The battery hatch in a prosthetic forearm must keep rain and splashes out, and it is opened now and then to change the pack. Please design the seal.

- Hatch: 88 x 40 mm, corners R5, flat underneath. It sits in a recess 0.25 mm larger all round.
- Opening in the recess floor: 72 x 36 mm, corners R1, on the same centre. At one end a notch for the battery plug runs out to 41.5 mm from the centre; it spans 4 to 16 mm to one side of the long centreline.
- Two round stops under the hatch, 4.5 mm across, stand on the long centreline 40 mm either side of the centre. They hold the hatch 1.0 mm off the floor, and its M2 screws pass through them.

The screws are small, so the seal must close with little force. We need 120 a year.

Two M2 screws 80 mm apart cannot squeeze solid rubber evenly round a rim this long, so the seal is soft closed-cell EPDM sponge. The stops fix the gap at 1.0 mm. A 1.5 mm sheet is therefore squeezed by a third, however hard the screws are turned.

The outline follows the hatch, 88 x 40 mm with R5 corners, and the inside follows the opening and its plug notch. That uses all the land there is: 2 mm along the sides, 8 mm at the plain end and 2.5 mm beyond the notch. A narrower ring would be hard to handle and to place.

Two 4.7 mm holes clear the stops by 0.1 mm all round, and so locate the gasket. Everything is one flat profile, so it is laser cut from sheet with no tool to pay for.

CAD program (FreeCAD, mm):

```python
"""Hatch gasket. Closed-cell EPDM sponge"""

import FreeCAD as App
import Part
from FreeCAD import Vector

PACK_PLUG, PACK_PLUG_AT = (2, 6, 11), (9.5, 10)
BAY_OPENING = (72, 36)
HATCH = (88, 40, 5)
HATCH_SCREW_Y = 40
GASKET_T = 1.5
GASKET_HOLE = 4.7


def rounded_plate(width, height, radius, x=0, y=0):
    """A plate of the gasket's thickness, centred on x, y, with round corners."""
    plate = Part.makeBox(width, height, GASKET_T, Vector(x - width / 2, y - height / 2, 0))
    corners = [e for e in plate.Edges if e.BoundBox.ZLength > GASKET_T / 2]
    return plate.makeFillet(radius, corners)


def bay_opening():
    """The way in for the pack, with a notch for its plug."""
    opening = rounded_plate(*BAY_OPENING, 1)
    notch = rounded_plate(2 * PACK_PLUG[1] - 1, PACK_PLUG[2] + 1, 0.5,
                          BAY_OPENING[0] / 2, PACK_PLUG_AT[1])
    return opening.fuse(notch).removeSplitter()


gasket = rounded_plate(*HATCH).cut(bay_opening())
for x in (-HATCH_SCREW_Y, HATCH_SCREW_Y):
    gasket = gasket.cut(Part.makeCylinder(GASKET_HOLE / 2, GASKET_T, Vector(x, 0, 0)))

result = gasket.removeSplitter()
Part.show(result)
```
